This is the fixed base on which the body of a small indoor phone stand turns; heights are from the table, on the vertical pan axis. It rests on a foot at 7 mm and holds a knurled and grooved brass 1/4-20 nut, 10.5 mm across, from 7 to 14. Above that it carries a bearing's inner ring (bore 15, outside 17.9, from 15.5 to 20.5), held down by a washer with two 2 mm screws 5.2 mm either side of the axis, and it holds still the motor's 5 mm shaft, whose flats are 3 mm apart and whose tip is at 15. The turning shell starts at 14.7, 27.8 mm in radius; a rim 25.5 mm in radius hangs inside it to 13.3, and screw heads sweep down to 13.0. Two body screws, opposite each other at 20.4 mm radius, must be reached from below, with the foot unscrewed from the nut. It takes 0.1 N m of tipping and 0.03 N m of torque; 100,000 a year.

Thread, bearing and shaft all share one axis, so I make one ABS moulding, formed round the brass nut. Its wall is 1.6 mm, and its edge stops at 14.2, which leaves a 0.5 mm seam.

A central hub gives the inner ring a full shoulder at 15.5. The post above it is 14.9 mm across, with six small ribs that crush as the ring is pressed on, so moulding tolerance does not become wobble. It ends 0.2 mm below the ring's top, so the washer clamps the ring and not the plastic.

The shaft's slot is 3.2 mm wide at its mouth and has room along the flats. It passes torque without forcing the shaft into line with the bearing. Six ribs, 1.1 mm thick, carry the tipping moment from the hub into the floor. Between them two curved slots, 5 mm wide, let a driver through even when the body stands up to 18 degrees off.

CAD program (CadQuery, mm):

```python
"""Base bowl."""

import math
import cadquery as cq

DRAFT = 0.6
UP = (0, 0, 1)
DOWN = (0, 0, -1)
SIDES = (-1, 1)
PILOT_D = 1.6
SHORT_SCREW = 5
FOOT_H = 7
NUT_D, NUT_L, NUT_CHAMFER, NUT_GROOVE_D, NUT_GROOVE_W = 10.5, 7, 0.3, 9.5, 2
SEAM_Z, SEAM_GAP, BOWL_R, BOWL_EDGE_R, BOWL_FLAT_R, BOWL_WALL = 14.7, 0.5, 27.7, 5, 13, 1.6
BOWL_EDGE_Z = 8.5
BEARING_BORE = 15
BEARING_W = 5
BEARING_Z = 15.5
INNER_RING_D = 17.9
RIB_ANGLES = range(30, 360, 60)
SEAT_PLAY, CRUSH, CRUSH_D, CRUSH_L = 0.05, 0.1, 1.2, 4  # the ring is pressed onto six crush ribs
RING_PROUD = 0.2  # the ring stands above the end of its post, so that the washer clamps it
BEARING_TOP = BEARING_Z + BEARING_W
HUB_SCREW_R = 5.2
ACCESS_W, ACCESS_ARC = 5, 36  # two slots in the bowl, for the driver
SHAFT_D = 5
SHAFT_FLATS = 3
SHAFT_PLAY, SHAFT_FLOAT = 0.2, 0.6  # across the flats and along them, at the mouth of the hub's slot
PILLAR_X = 20.4


def peg(at, way, d, length, draft=DRAFT):
    """A round bar that starts at `at` and narrows along `way`."""
    return cq.Solid.makeCone(d / 2, d / 2 - lean(length, draft), length, cq.Vector(*at), cq.Vector(*way))


def lean(length, draft=DRAFT):
    return length * math.tan(math.radians(draft))


def polar(radius, angle):
    return radius * math.cos(math.radians(angle)), radius * math.sin(math.radians(angle))


def bowl_form(wall=0):
    top = SEAM_Z - SEAM_GAP + wall
    edge_z = BOWL_EDGE_Z + wall
    return (
        cq.Workplane("XZ")
        .polyline([
            (0, FOOT_H + wall),
            (BOWL_FLAT_R, FOOT_H + wall),
            (BOWL_R - wall - 0.2, edge_z),
            (BOWL_R - wall + lean(wall, 2), top),
            (0, top),
        ])
        .close()
        .revolve(360, (0, 0, 0), (0, 1, 0))
        .edges("%CIRCLE")
        .filter(lambda e: abs(e.Center().z - edge_z) < 0.01)
        .fillet(BOWL_EDGE_R - wall)
    )


def make_tripod_nut():
    """Moulded in: its knurl, which is not drawn, holds it against turning, its groove against pulling out."""
    groove = (
        cq.Workplane("XY", origin=(0, 0, (NUT_L - NUT_GROOVE_W) / 2))
        .circle((NUT_D + 1) / 2)
        .circle(NUT_GROOVE_D / 2)
        .extrude(NUT_GROOVE_W)
    )
    return cq.Workplane("XY").circle(NUT_D / 2).extrude(NUT_L).edges("%CIRCLE").chamfer(NUT_CHAMFER).cut(groove)


def access_slot():
    half = ACCESS_ARC / 2
    inner, outer = PILLAR_X - ACCESS_W / 2, PILLAR_X + ACCESS_W / 2
    (x, y), (dx, dy) = polar(PILLAR_X, half), polar(ACCESS_W / 2, half + 90)
    return (
        cq.Workplane("XY", origin=(0, 0, FOOT_H))
        .moveTo(*polar(outer, -half))
        .threePointArc((outer, 0), polar(outer, half))
        .threePointArc((x + dx, y + dy), polar(inner, half))
        .threePointArc((inner, 0), polar(inner, -half))
        .threePointArc((x + dx, -y - dy), polar(outer, -half))
        .close()
        .extrude(6)
    )


floor = FOOT_H + 1
bowl = bowl_form().cut(bowl_form(BOWL_WALL))

# The hub, with a shoulder all round under the bearing's inner ring
bowl = (
    bowl.union(peg((0, 0, BEARING_Z), DOWN, INNER_RING_D - 0.1, BEARING_Z - floor, -DRAFT))
    .union(peg((0, 0, BEARING_Z), UP, BEARING_BORE - 2 * SEAT_PLAY, BEARING_W - RING_PROUD, 0.8))
    .faces(">Z")
    .edges()
    .chamfer(0.3)
)
rib = cq.Workplane("XY", origin=(14.5, 0, floor + 0.6)).rect(14, 1.1).extrude(2.4, taper=DRAFT)
for angle in RIB_ANGLES:
    bowl = bowl.union(peg((*polar(BEARING_BORE / 2 + CRUSH - CRUSH_D / 2, angle), BEARING_Z), UP, CRUSH_D, CRUSH_L))
    bowl = bowl.union(rib.rotate((0, 0, 0), (0, 0, 1), angle))

# The motor's shaft slips into a slot at the bearing's own level: it takes torque, and no tipping moment
shaft_profile = (
    cq.Sketch()
    .circle((SHAFT_D + SHAFT_FLOAT) / 2)
    .rect(SHAFT_FLATS + SHAFT_PLAY, 2 * SHAFT_D, mode="i")
)
shaft_slot = (
    cq.Workplane(cq.Plane((0, 0, BEARING_TOP), (1, 0, 0), DOWN))
    .placeSketch(shaft_profile)
    .extrude(BEARING_TOP - FOOT_H - NUT_L, taper=DRAFT)
)
bowl = bowl.cut(shaft_slot)
for s in SIDES:
    bowl = bowl.cut(peg((s * HUB_SCREW_R, 0, BEARING_TOP), DOWN, PILOT_D, SHORT_SCREW + 0.3))
for angle in (55, 125, 235, 305):
    bowl = bowl.cut(peg((*polar(5, angle), BEARING_TOP), DOWN, 2.4, SHORT_SCREW))
bowl = bowl.cut(make_tripod_nut().translate((0, 0, FOOT_H)))
bowl = bowl.cut(cq.Workplane("XY", origin=(0, 0, FOOT_H)).circle((NUT_D + 1) / 2).extrude(NUT_CHAMFER))

# The slots lie under both body screws with the shaft's flats either way round, and up to 18 degrees off
for angle in (0, 180):
    bowl = bowl.cut(access_slot().rotate((0, 0, 0), (0, 0, 1), angle))

result = bowl
```
